Servomotor shaft, 3,000 a year. Stations are from the mounting face, rearward positive.

- Output: 24 k6, plain, -50 to 0, shoulder at 0, M8 centre thread.
- Lip seal for a 28 mm track, 1 to 8.
- Bearing 6206 (30 mm bore), 13 to 29, fixed both ways.
- Rotor core, 40 mm bore, 44 to 194, with a 6 mm balance ring at each end and a 1 mm shim and circlip in front; key 12 x 8 x 140.
- Brake hub, 25 mm bore, 216 to 236; key 8 x 7 x 18, circlip behind.
- Bearing 6004 (20 mm bore), 273.5 to 285.5.
- Resolver rotor, 17 mm bore, 292 to 316; key 5 x 5 x 16 in line with the core's; then an M15 x 1 nut, 8.5 mm high.

Peak torque is 48 N m. The output end takes 800 N across at -25 and 300 N along.

The neighbours go onto this shaft from both ends, so its diameter rises to one stop and falls again. The stop is 46 mm across, at 200 to 204 mm. Core and balance rings are pressed on from the front against it; hub, rear bearing and resolver follow from behind, each over a smaller seat.

At the 24 mm shoulder, peak torque gives 18 MPa of shear and the side load 800 × 25 N mm gives 15 MPa of bending. Strength is therefore easy; 42CrMo4 is chosen because the seal track can be hardened against wear.

It is turned from both ends and ground between centres, so that all the seats run true to each other. The bearing seats are k5. A 37 mm collar at 29 mm backs the front bearing, and a circlip groove ahead holds it the other way.

All three keyways lie on one side, so one setting mills them and the resolver keeps its angle to the poles.

The model, in CadQuery:

```python
"""Shaft. z = 0 is the mounting face."""

import math
import cadquery as cq

LEAD_IN = 0.5
WALL_X = 273
STACK_X, SHEET_T, SHEETS = 44, 0.5, 300
STACK_L = SHEETS * SHEET_T
CORE_BORE = 40
PRESS = 0.05
CORE_KEY_W = 12
CORE_KEY_L = 140
CORE_KEY_IN_SHAFT = 5
RING_T = 6
SHIM_T = 1
SHAFT_D, SHAFT_GRIP, SHAFT_OUT = 24, 0.01, 50
END_TAP_D, END_TAP_DEPTH, END_SINK_D = 8, 19, 12
CENTRE_D = 4  # centre hole in the tail
TRACK_D, TRACK_X = 28, 0
FRONT_BEARING, FRONT_BEARING_X = (30, 62, 16), 13  # 6206
REAR_BEARING, REAR_BEARING_X = (20, 42, 12), WALL_X + 0.5  # 6004: the whole brake passes over it
BEARING_GRIP = 0.01
COLLAR_D, STOP_D, STOP_L, NECK_D = 37, 46, 4, 32
FRONT_CLIP = (28.6, 1.5, 5, 3.5)  # DIN 471 30: groove, thickness, lug, width
CORE_CLIP = (37.5, 1.75, 6, 4.4)  # DIN 471 40
HUB_CLIP = (23.9, 1.2, 4.4, 3)  # DIN 471 25
CLIP_PLAY = 0.1
NUT_THREAD = 15
NUT_PITCH = 1
TAIL_X = 325.5
RESOLVER_L = 16
RESOLVER_CAP = 4
RESOLVER_BORE = 17
RESOLVER_X = 296
RESOLVER_KEY_W = 5
RESOLVER_KEY_L = 16
RESOLVER_KEY_IN_SHAFT = 3
CLAMP_X = RESOLVER_X + RESOLVER_L
NUT_X = CLAMP_X + RESOLVER_CAP
HUB_X, HUB_L, HUB_BORE, HUB_PLAY = 216, 20, 25, 0.02
KEY_W = 8
KEY_L = 18
KEY_IN_SHAFT = 4
TAP_DRILL = {3: 2.5, 4: 3.3, 5: 4.2, 6: 5, 8: 6.8}
PITCH = {3: 0.5, 4: 0.7, 5: 0.8, 6: 1, 8: 1.25}


def lean(height, degrees):
    return height * math.tan(math.radians(degrees))


def turned(points):
    """A half section through (radius, z), revolved about the z axis."""
    return cq.Workplane("XZ").polyline(points).close().revolve(360, (0, 0, 0), (0, 1, 0))


def drill_depth(d, tap_depth):
    return tap_depth + 3 * PITCH[d]


CORE_SEAT_D = CORE_BORE + PRESS
RING_X = STACK_X - RING_T
SHIM_X = RING_X - SHIM_T
CORE_SEAT_X = SHIM_X - 5.5
CORE_KEY_X = STACK_X + STACK_L / 2
STOP_X = STACK_X + STACK_L + RING_T
KEY_X = HUB_X + HUB_L / 2
KEY_FLOOR, CORE_KEY_FLOOR = HUB_BORE / 2 - KEY_IN_SHAFT, CORE_BORE / 2 - CORE_KEY_IN_SHAFT
RESOLVER_KEY_X, RESOLVER_KEY_FLOOR = RESOLVER_X + RESOLVER_L / 2, RESOLVER_BORE / 2 - RESOLVER_KEY_IN_SHAFT
KEYWAYS = [
    (KEY_X, KEY_FLOOR, KEY_L, KEY_W),
    (CORE_KEY_X, CORE_KEY_FLOOR, CORE_KEY_L, CORE_KEY_W),
    (RESOLVER_KEY_X, RESOLVER_KEY_FLOOR, RESOLVER_KEY_L, RESOLVER_KEY_W),
]


def step_up(d, x):
    return [(d / 2 - LEAD_IN, x), (d / 2, x + 2 * LEAD_IN)]


def step_down(d, x):
    return [(d / 2, x - LEAD_IN), (d / 2 - LEAD_IN, x)]


def groove(d, floor, start, width):
    return [(d / 2, start), (floor / 2, start), (floor / 2, start + width), (d / 2, start + width)]


END_SEAT_D = SHAFT_D + SHAFT_GRIP
FRONT_SEAT_D, REAR_SEAT_D = FRONT_BEARING[0] + BEARING_GRIP, REAR_BEARING[0] + BEARING_GRIP
FRONT_SEAT_X, COLLAR_X = FRONT_BEARING_X - 4, FRONT_BEARING_X + FRONT_BEARING[2]
HUB_SEAT_D, TAIL_D, TAIL_START = HUB_BORE - HUB_PLAY, RESOLVER_BORE - HUB_PLAY, RESOLVER_X - RESOLVER_CAP
RELIEF_D, RELIEF_L = NUT_THREAD - 1.5 * NUT_PITCH, 2
FRONT_GROOVE = (FRONT_SEAT_D, FRONT_CLIP[0], FRONT_BEARING_X - FRONT_CLIP[1] - CLIP_PLAY, FRONT_CLIP[1] + CLIP_PLAY)
CORE_GROOVE = (CORE_SEAT_D, CORE_CLIP[0], SHIM_X - CORE_CLIP[1] - CLIP_PLAY, CORE_CLIP[1] + CLIP_PLAY)
HUB_GROOVE = (HUB_SEAT_D, HUB_CLIP[0], HUB_X + HUB_L, HUB_CLIP[1] + CLIP_PLAY)

section = [(0, -SHAFT_OUT), (END_SEAT_D / 2 - 1, -SHAFT_OUT), (END_SEAT_D / 2, 1 - SHAFT_OUT), (END_SEAT_D / 2, TRACK_X),
           *step_up(TRACK_D, TRACK_X), (TRACK_D / 2, FRONT_SEAT_X),
           *step_up(FRONT_SEAT_D, FRONT_SEAT_X), *groove(*FRONT_GROOVE), (FRONT_SEAT_D / 2, COLLAR_X),
           *step_up(COLLAR_D, COLLAR_X), (COLLAR_D / 2, CORE_SEAT_X),
           *step_up(CORE_SEAT_D, CORE_SEAT_X), *groove(*CORE_GROOVE), (CORE_SEAT_D / 2, STOP_X),
           (STOP_D / 2, STOP_X), *step_down(STOP_D, STOP_X + STOP_L), (NECK_D / 2, STOP_X + STOP_L),
           *step_down(NECK_D, HUB_X), (HUB_SEAT_D / 2, HUB_X), *groove(*HUB_GROOVE),
           *step_down(HUB_SEAT_D, REAR_BEARING_X), (REAR_SEAT_D / 2, REAR_BEARING_X),
           *step_down(REAR_SEAT_D, TAIL_START), (TAIL_D / 2, TAIL_START),
           (TAIL_D / 2, NUT_X - RELIEF_L), (RELIEF_D / 2, NUT_X - RELIEF_L), (RELIEF_D / 2, NUT_X), (NUT_THREAD / 2, NUT_X),
           (NUT_THREAD / 2, TAIL_X - 0.8), (NUT_THREAD / 2 - 0.8, TAIL_X), (CENTRE_D / 2, TAIL_X), (0, TAIL_X - lean(CENTRE_D / 2, 60))]

# countersink, thread and tap-drill hole with the drill's point, by depth from the end face
drill_r, drill_end = TAP_DRILL[END_TAP_D] / 2, drill_depth(END_TAP_D, END_TAP_DEPTH)
end_hole = turned([
    (0, 0),
    (END_SINK_D / 2, 0),
    (END_TAP_D / 2, lean((END_SINK_D - END_TAP_D) / 2, 60)),
    (END_TAP_D / 2, END_TAP_DEPTH),
    (drill_r, END_TAP_DEPTH),
    (drill_r, drill_end),
    (0, drill_end + lean(drill_r, 20)),
]).translate((0, 0, -SHAFT_OUT))

shaft = turned(section).cut(end_hole)
for x, floor, length, width in KEYWAYS:
    keyway = cq.Workplane("XZ", origin=(0, floor, x)).slot2D(length, width, 90).extrude(-width)
    shaft = shaft.cut(keyway)

result = shaft
```
